Outer shell of a toy robot's right upper arm. Datum: the shoulder axis where it crosses the seam; x outward, y back, z up.
- The inner shell meets it at x = 0. Three 2.6 x 8 tapping screws come from there at (y, z) = (-15.5, 6.5), (21, 3) and (0, -30), their heads bearing 2.8 mm inside the seam.
- The arm turns on a 17 mm journal from x = 3 to 7.5, whose axis is tilted 2° to x. A 5.6 mm post on it reaches x = 15.
- A shoulder cap's tab, 2.4 mm thick from the seam, enters the roof at z = 14 from y = 1 to 15; under the roof it widens to y = -2 to 18, down to z = 9.9.
- The forearm's rim runs just under the lower end, from (y, z) = (-29, -61.9) to (22, -42.2).
- A label 0.15 mm thick lies across the seam on the sloping front, out to x = 7 and from z = -4.5 to 6.2.
- Loads: 390 N across the journal when the fist is pulled; 67 N outward on the shell.
- Style: armour with a round shoulder disc. Room to x = 40.
- 60,000 a year, cream.

This shell is both armour and bearing. Moulded in ABS with 2 mm walls, it draws straight off along x, so disc, blocks and hose ends all face outward and cost no extra work.

A tube inside runs on the journal. Its bore is 17.4 mm wide behind a lead-in; the 0.4 mm of play covers the 2° tilt over so short a journal. At 390 N the pressure is 390 / (17 x 4) = 6 MPa.

Three 5.6 mm posts take the screws in 2.05 mm pilots, with 6.4 mm of screw in each, point included; a 67 N pull along the shoulder axis puts 33 N on the front screw, the most loaded. Their tips stand 1.2 mm past the seam and enter the inner shell, so they carry the shear between the halves instead of the screws. Two 2 mm dowels keep the seam flush. A slot in the roof traps the cap's tab. The shoulder disc, 22 mm across and 27.5 mm out, is hollow behind.

The model, in build123d:

```python
"""Upper arm outer right: the left one, mirrored, so that outward is -x here."""

import math
from functools import cache
from build123d import *

WALL = 2
DRAFT = 1  # degrees
PIN_DRAFT = 0.6  # on posts, ribs and bores
PLAY = 0.3  # between mouldings that move
OUTER, INNER = 1, -1  # halves of the limbs
SHOULDER_X = 77.3
ARM_LEAN = 2
PILOT_D, PILOT_DEPTH = 2.05, 18
CLEAR_D = 2.9
POST_D = 5.6
SPIGOT, SPIGOT_D = 1.2, 5.2  # a post's tip, which enters the other half
WELL_D, WELL_POST_D, WELL_FLOOR = 5.5, 8.2, 1.6
DOWEL_D = 2  # of the pins that keep the seams flush
TONGUE = 3  # thickness of the inner half's tongue at the elbow
HUB_END = 60.3
SHOULDER = [(-34, -7.5), (-25, -13), (26, -13), (41, -7.5), (41, 8), (37, 14), (-24.5, 14), (-31.5, 8.6)]
SHOULDER_TIP = [(-16, -8), (-10, -12), (12, -12), (18, -8), (16, 0), (10, 5), (-8, 5), (-14, 0)]
SHOULDER_INNER, SHOULDER_KNEE, SHOULDER_OUTER = SHOULDER_X - HUB_END, 11.5, 22.5
SHOULDER_LABEL = (-14, 7, 3, 13.9)  # on the sloping front
DISC_Z, DISC_D, DISC_X = -6.5, 22, 27.5
SHOULDER_HOSE = [(-28, -3.5, 6, 18.5), (-24, -5.5, 5, 20), (-21, -7, 5.4, 21.5), (-18, -8.5, 5.4, 23), (-15, -10, 5.4, 24.3)]  # y, z, diameter, tip
UPPER_ARM = [(-59.6, -24, 19, 13, 15, 16.6), (-46, -24, 21.5, 14.5, 16.5, 11), (-28, -24, 22, 15, 16.5, 4), (-9, -24, 22, 15.3, 16.5, 0)]
ARM_RIB, ARM_RIB_HALF = [(-26, -11), (-26, -46), (-20, -46), (-20, -11)], 3.8
ELBOW_TAB, ELBOW_TAB_HALF = [(-28.3, -44), (-28.5, -59.6), (-19.5, -57), (-19.5, -41.5)], 4.8
ARM_PANEL = [(-11, -12), (-11, -35), (-5, -42), (9, -38), (12, -12)]
ARM_BLOCKS, ARM_BLOCK_PITCH, ARM_KNOB_Z = 5, 6, -45
ARM_SCREWS, ARM_RING_D, ARM_RING_X = [(-15.5, 6.5, 15), (21, 3, 16), (0, -30, 17)], 9.5, 16.7
ARM_DOWELS = [(-21.3, -48), (18.7, -28)]
CAP_Y, CAP_Z = 8, 14.1
CAP_TAB, CAP_TAB_T = [(7, 1), (7, -2.3), (10, -2.3), (10, -4.2)], 2.4
STUB_D = 13
STUB_LENGTH = 23
SPRING_CAP_D = 17
SPRING_CAP_SKIRT = 3
CLICKS = 24
CLICK_HEIGHT = 0.6
CLICK_RADII = (8, 9.8)
ELBOW_POSTS = [(5, -59, 18), (-14, -68, 18)]
ELBOW_TONGUE = [(-18, -56), (-19.5, -71), (-13, -74), (10.5, -63), (10.5, -45)]


def oval(full, flat=0):
    """An arch from (0, 0) over a crown at height 1 to (1, 0), as Bezier curves. full: 0.55 is an ellipse, 0.9 nearly square; flat: the share of its crown that is straight."""
    a = (1 - flat) / 2
    rise = [(0, 0), (0, full), (a * (1 - full), 1), (a, 1)]
    return arch([rise], [[(a, 1), (1 - a, 1)]] if flat else [])


def arch(rise, crown=()):
    """A symmetric arch from its rising curves and those of its crown."""
    return [*rise, *crown, *[[(1 - a, b) for a, b in curve[::-1]] for curve in rise[::-1]]]


def eased(rows, count, trim):
    """Rows at even steps, on curves that pass through the given ones and never overshoot them. trim shortens the run at each end, or lengthens it."""
    steps = [math.hypot(b[0] - a[0], max(abs(v - u) for u, v in zip(a[1:4], b[1:4]))) for a, b in zip(rows, rows[1:])]
    rates = [[(v - u) / h for u, v in zip(a, b)] for a, b, h in zip(rows, rows[1:], steps)]
    slopes = [rates[0], *([2 * p * q / (p + q) if p * q > 0 else 0 for p, q in zip(a, b)] for a, b in zip(rates, rates[1:])), rates[-1]]
    out = []
    for i in range(count):
        s, k = trim[0] + i * (sum(steps) - sum(trim)) / (count - 1), 0
        while k < len(steps) - 1 and s > steps[k]:
            s, k = s - steps[k], k + 1
        t, h = s / steps[k], steps[k]
        out.append([(1 + 2 * t) * (1 - t) ** 2 * a + t * (1 - t) ** 2 * h * p + t * t * (3 - 2 * t) * b + t * t * (t - 1) * h * q for a, b, p, q in zip(rows[k], rows[k + 1], slopes[k], slopes[k + 1])])
    return out


def swell(plane, rows, shape, side=1, grow=0, trim=(0, 0), count=10, ruled=False):
    """A lofted half body that stands on a parting plane. Each row (v, u0, u1, high) is an arch of that shape from (u0, v) to (u1, v); a fifth size lifts its second foot.
    Flanks and ends lean in by the draft. grow moves the surface out, or in for the room of a shell."""
    rows = [[*row, 0][:5] for row in rows]
    if ruled:
        ends = [eased(pair, 2, cut)[end] for pair, cut, end in ((rows[:2], (trim[0], 0), 0), (rows[-2:], (0, trim[1]), 1))]
        rows = [ends[0], *rows[1:-1], ends[1]]
    else:
        rows = eased(rows, count, trim)
    lean, sunk, wires = math.tan(math.radians(DRAFT)), 0.5, []
    for k, (v, u0, u1, high, lift) in enumerate(rows):
        before, after = rows[max(k - 1, 0)], rows[min(k + 1, len(rows) - 1)]
        run = after[0] - before[0] + (after[4] - before[4]) / 2
        slopes = [way * (after[i] - before[i]) / run for i, way in ((1, -1), (2, 1), (3, 1))]
        mean = 0 if ruled else sum(slopes) / 3
        shift = -grow * mean / math.hypot(1, mean)
        out = [grow * math.hypot(1, s) + s * shift for s in slopes]
        a, b = Vector(u0 - out[0], v + shift), Vector(u1 + out[1], v + lift + shift)
        along, across = (b - a).normalized(), (b - a).normalized().cross(Vector(0, 0, -1))
        steep, tilt = min(math.hypot(1, max(map(abs, slopes[:2]))), 3), 1 - 2 * k / (len(rows) - 1)

        def place(share, rise):
            h = rise * (high + out[2] + sunk) - sunk
            return plane.from_local_coords(a + (b - a) * share + (along * (1 - 2 * share) * steep + across * tilt) * lean * h + Vector(0, 0, side * h))

        curves = [[place(*point) for point in curve] for curve in [*shape, [(1, 0), (0, 0)]]]
        wires.append(Wire([Edge.make_bezier(*c) if len(c) > 2 else Edge.make_line(*c) for c in curves]))
    return half_of(Solid.make_loft(wires, ruled), plane, side)


def half_of(body, plane, side):
    return body.split(plane, Keep.TOP if side > 0 else Keep.BOTTOM)


def sideways(rows, side):
    """Rows (z, front, back, inner, outer, lift) of a limb, for its inner or outer half."""
    return [(z, front, back, outer if side == OUTER else inner, *lift) for z, front, back, inner, outer, *lift in rows]


def oblong(u0, u1, v0, v1):
    return [(u0, v0), (u1, v0), (u1, v1), (u0, v1)]


def outline(points, r=0, grow=0):
    """A flat face through the points, its corners rounded by r."""
    if sum(a[0] * b[1] - a[1] * b[0] for a, b in zip(points, [*points[1:], points[0]])) < 0:
        points = points[::-1]
    with BuildSketch() as sketch:
        Polygon(*points, align=None)
        if grow:
            offset(amount=grow, kind=Kind.INTERSECTION)
        if r:
            fillet(sketch.vertices(), r)
    return sketch.face()


def prism(plane, shape, start, end, draft=DRAFT, edge=0):
    """A face or outline drawn from height start over the plane to height end, narrowing by the draft; edge rounds its far rim."""
    face = plane.offset(start) * (shape if isinstance(shape, Face) else outline(shape))
    way = plane.z_dir * math.copysign(1, end - start)
    face = face if face.normal_at().dot(way) > 0 else -face
    with BuildPart() as body:
        extrude(face, abs(end - start), dir=way, taper=draft)
        if edge:
            fillet(body.faces().sort_by(Axis((0, 0, 0), way))[-1].edges(), edge)
    return body.solid()


def peg(plane, at, d, start, end, draft=PIN_DRAFT, edge=0):
    """A round post or core pin, d across at height start. It narrows toward height end by the draft, or widens if that is negative."""
    length = abs(end - start)
    foot = Plane(plane.from_local_coords((*at, start)), x_dir=plane.x_dir, z_dir=plane.z_dir * math.copysign(1, end - start))
    with BuildPart(foot) as post:
        if draft:
            Cone(d / 2, d / 2 - length * math.tan(math.radians(draft)), length, align=STANDING)
        else:
            Cylinder(d / 2, length, align=STANDING)
        if edge:
            fillet(post.faces().sort_by(Axis(foot.origin, foot.z_dir))[-1].edges(), edge)
    return post.solid()


def turned(profile, axis=Axis.Z, plane=Plane.XZ):
    """A body of revolution from its (radius, height) outline."""
    return Solid.revolve(plane * outline(profile), 360, axis)


def faceted(points, grow=0, edge=0):
    """The flat-faced body that the points span, shrunk by -grow, its edges rounded by edge."""
    with BuildPart() as body:
        ConvexPolyhedron(points)
        if grow:
            for face in body.faces():
                split(bisect_by=Plane(face.center(), z_dir=face.normal_at()).offset(grow), keep=Keep.BOTTOM)
        if edge:
            fillet(body.edges(), edge)
    return body.solid()


def cut(tools):
    """Takes bodies away from the part that is being built."""
    add(tools, mode=Mode.SUBTRACT)


def relief(body, stamps):
    """What the stamps cut out of a body: raised panels, when the body is a little larger than the skin."""
    return [solid for stamp in stamps for solid in (body & stamp).solids()]


@cache
def shell(skin, room):
    with BuildPart() as half:
        add(skin)
        cut(room)
    return half.part


def posts(plane, side, spots, face=-SPIGOT):
    """The posts that screws cut into, from their tips at height face. Each spot is (u, v, depth of the shell there)."""
    return [peg(plane, (u, v), POST_D, side * face, side * (deep + 8), -PIN_DRAFT) for u, v, deep in spots]


def spigots(plane, side, spots):
    return [peg(plane, (u, v), SPIGOT_D, -side * SPIGOT, 0, -PIN_DRAFT) for u, v, _ in spots]


def pilots(plane, side, spots, face=-SPIGOT):
    """Core pins for the screws' holes, with a lead-in."""
    pins = []
    for u, v, deep in spots:
        depth, r = min(deep - WALL - face, PILOT_DEPTH), PILOT_D / 2
        tip = Plane(plane.from_local_coords((u, v, side * face)), x_dir=plane.x_dir, z_dir=plane.z_dir * side)
        pins.append(tip * turned([(0, 0), (r + 0.35, 0), (r, 0.35), (r - depth * math.tan(math.radians(PIN_DRAFT)), depth), (0, depth)]))
    return pins


def well_posts(plane, side, spots, face=0):
    """The hollow posts at the bottom of which the screws' heads lie."""
    return [peg(plane, (u, v), WELL_POST_D, side * face, side * (deep + 8), -PIN_DRAFT) for u, v, deep in spots]


def wells(plane, side, spots, face=SPIGOT):
    return [peg(plane, (u, v), WELL_D, side * (face + WELL_FLOOR), side * (deep + 8), -PIN_DRAFT) for u, v, deep in spots]


def sockets(plane, side, spots, through=SPIGOT + WELL_FLOOR):
    """Core pins for the seat of a post's tip, with a lead-in, and for the screw's clearance hole."""
    r, hole = SPIGOT_D / 2 + 0.1, CLEAR_D / 2
    pin = turned([(0, 0), (r + 0.3, 0), (r, 0.3), (r, SPIGOT), (hole, SPIGOT), (hole, through), (0, through)])
    return [Plane(plane.from_local_coords((u, v, 0)), x_dir=plane.x_dir, z_dir=plane.z_dir * side) * pin for u, v, _ in spots]


def spigots_or_wells(plane, side, spots, threaded):
    """On a skin: the tips of its posts, or the wells for the screws' heads."""
    if threaded:
        add(spigots(plane, side, spots))
    else:
        cut(wells(plane, side, spots))


def screw_posts(plane, side, spots, threaded):
    """In a room: the posts with their holes."""
    cut((posts if threaded else well_posts)(plane, side, spots))
    add((pilots if threaded else sockets)(plane, side, spots))


def dowels(plane, side, spots):
    """Pins on one half of a pair, which taper to find their holes."""
    return [peg(plane, spot, DOWEL_D, 0, -side * DOWEL_D, edge=0.4) for spot in spots]


def dowel_posts(plane, side, spots, drilled):
    """In a room: the posts that carry the dowels, or their holes."""
    cut([peg(plane, spot, 2 * DOWEL_D + 0.2, 0, side * 40, -PIN_DRAFT) for spot in spots])
    if drilled:
        add([peg(plane, spot, DOWEL_D + 0.1, 0, side * (DOWEL_D + 0.6)) for spot in spots])


def tongue_sockets(plane, side, spots):
    """A tongue lies on the parting, between the posts of the shell that closes over it."""
    return sockets(plane, side, spots, TONGUE)


def beyond(body, plane, height=0):
    """What lies above a plane, raised by height."""
    return body.split(plane.offset(height), Keep.TOP)


def slab(x0, x1, y0, y1, z0, z1):
    return Solid.make_box(abs(x1 - x0), abs(y1 - y0), abs(z1 - z0), Plane((min(x0, x1), min(y0, y1), min(z0, z1))))


def polar(r, angle, about=(0, 0)):
    return about[0] + r * math.cos(math.radians(angle)), about[1] + r * math.sin(math.radians(angle))


STANDING = Align.CENTER, Align.CENTER, Align.MIN
FULL = oval(0.68)
HUB_PLANE = Plane.YZ.rotated((0, -ARM_LEAN, 0))
LABEL_PLANE = Plane((0, *SHOULDER[0]), x_dir=(1, 0, 0), z_dir=Vector(1, 0, 0).cross(Vector(0, *SHOULDER[-1]) - Vector(0, *SHOULDER[0]))).offset(-0.3)


def face_teeth(count, inner, outer, height):
    """A ring of V teeth on z = 0, with a thin land on top of each; it meshes with its like."""
    teeth = []
    for k in range(count):
        angles = [(k + share) * 360 / count for share in (-0.41, 0.41, -0.05, 0.05)]
        teeth.append(faceted([(*polar(r, a), z) for a, z in zip(angles, (0, 0, height, height)) for r in (inner, outer - z / 2)]))
    return teeth


def shoulder_block(side, grow=0):
    r = 3 + grow
    if side == INNER:
        return beyond(prism(Plane.YZ, outline(SHOULDER, r, grow), 0, -SHOULDER_INNER - 3), HUB_PLANE, -SHOULDER_INNER - grow)
    knee = SHOULDER_KNEE + grow / 2
    faces = [Plane.YZ.offset(x) * outline(points, r, grow - inset) for points, x, inset in ((SHOULDER, 0, 0), (SHOULDER, knee, 0.2), (SHOULDER_TIP, SHOULDER_OUTER + grow, -grow / 2))]
    return Solid.make_loft([face.outer_wire() for face in faces], True)


@cache
def upper_arm_skin(side):
    rows = sideways(UPPER_ARM, side)
    with BuildPart() as skin:
        add(shoulder_block(side))
        cut(LABEL_PLANE * Rot(0, -PIN_DRAFT * (side == INNER), 0) * prism(Plane.XY, outline(oblong(*SHOULDER_LABEL), 0.6, 0.2), 0, 1, 0))
        add(swell(Plane.YZ, rows, FULL, side, count=6))
        add([prism(Plane.YZ, ARM_RIB, 0, side * ARM_RIB_HALF, 4, 0.6), prism(Plane.YZ, outline(ELBOW_TAB, 2.4), 0, side * ELBOW_TAB_HALF, 2, 0.6)])
        if side == OUTER:
            add([peg(Plane.YZ, (0, DISC_Z), DISC_D + 5.5, 10, DISC_X - 3.5, DRAFT, 1.5), peg(Plane.YZ, (0, DISC_Z), DISC_D, 20, DISC_X, 2, 2)])
            add([peg(Plane.YZ, (y, z), d, 9, tip, edge=d / 2 - 0.5) for y, z, d, tip in SHOULDER_HOSE])
            top = ARM_KNOB_Z + 4.5 + ARM_BLOCKS * ARM_BLOCK_PITCH
            add([prism(Plane.YZ, oblong(-5, 5, top - (k + 1) * ARM_BLOCK_PITCH + 0.2, top - k * ARM_BLOCK_PITCH - 0.8), 14, 19.6, 3, 0.6) for k in range(1, ARM_BLOCKS)])
            add(peg(Plane.YZ, (-5, ARM_KNOB_Z + 1), 8, 12, 19.3, 2, 2.5))
            add(dowels(Plane.YZ, side, ARM_DOWELS))
        else:
            add(relief(swell(Plane.YZ, rows, FULL, side, 0.9, count=6), [prism(Plane.YZ, outline(ARM_PANEL, 1.5), -8, -19)]))
            add(peg(Plane.YZ, ARM_SCREWS[-1][:2], ARM_RING_D, -12, -ARM_RING_X, 3, 0.5))
            add(prism(Plane.YZ, outline(ELBOW_TONGUE, 2), 0, -TONGUE))
        spigots_or_wells(Plane.YZ, side, ARM_SCREWS, side == OUTER)
    return skin.part


def arm_socket():
    """The outer half's bearing: a tube that runs on the 17 mm journal, whose sizes are those named SPRING_CAP."""
    mouth = HUB_END + STUB_LENGTH - SPRING_CAP_SKIRT - SHOULDER_X
    r, at = SPRING_CAP_D / 2 + 0.2, (0, (mouth + SPRING_CAP_SKIRT) * math.tan(math.radians(ARM_LEAN)))
    tube = turned([(r + 0.5, 0), (r + 1.6, 0), (r + 1.9, 26), (r - 0.3, 26), (r, 0.5)])
    return Plane.YZ.offset(mouth) * Pos(*at) * tube


@cache
def upper_arm_room(side):
    with BuildPart() as room:
        add(shoulder_block(side, -WALL))
        add(swell(Plane.YZ, sideways(UPPER_ARM, side), FULL, side, -WALL, trim=(WALL + 1, 0), count=6))
        add(slab(0, side * (CAP_TAB_T + 0.1), CAP_Y - CAP_TAB[0][0] - 0.1, CAP_Y + CAP_TAB[0][0] + 0.1, CAP_Z - 3, CAP_Z + 0.5))
        if side == OUTER:
            add([peg(Plane.YZ, (0, DISC_Z), DISC_D + 1.5, 0, DISC_X - 5.5, DRAFT), peg(Plane.YZ, (0, DISC_Z), DISC_D - 4, 18, DISC_X - WALL, 2)])
            cut(arm_socket())
        else:
            cut([HUB_PLANE.offset(WALL - SHOULDER_INNER) * tooth for tooth in face_teeth(CLICKS, *CLICK_RADII, CLICK_HEIGHT)])
            add(peg(HUB_PLANE, (0, 0), STUB_D + PLAY, WALL + 0.5 - SHOULDER_INNER, -SHOULDER_INNER - 0.5, 0))
            add(tongue_sockets(Plane.YZ, side, ELBOW_POSTS))
        screw_posts(Plane.YZ, side, ARM_SCREWS, side == OUTER)
        dowel_posts(Plane.YZ, side, ARM_DOWELS, side == INNER)
    return room.part


def make_upper_arm_outer_left():
    return shell(upper_arm_skin(OUTER), upper_arm_room(OUTER))


part = make_upper_arm_outer_left()

result = part.mirror(Plane.YZ)
```
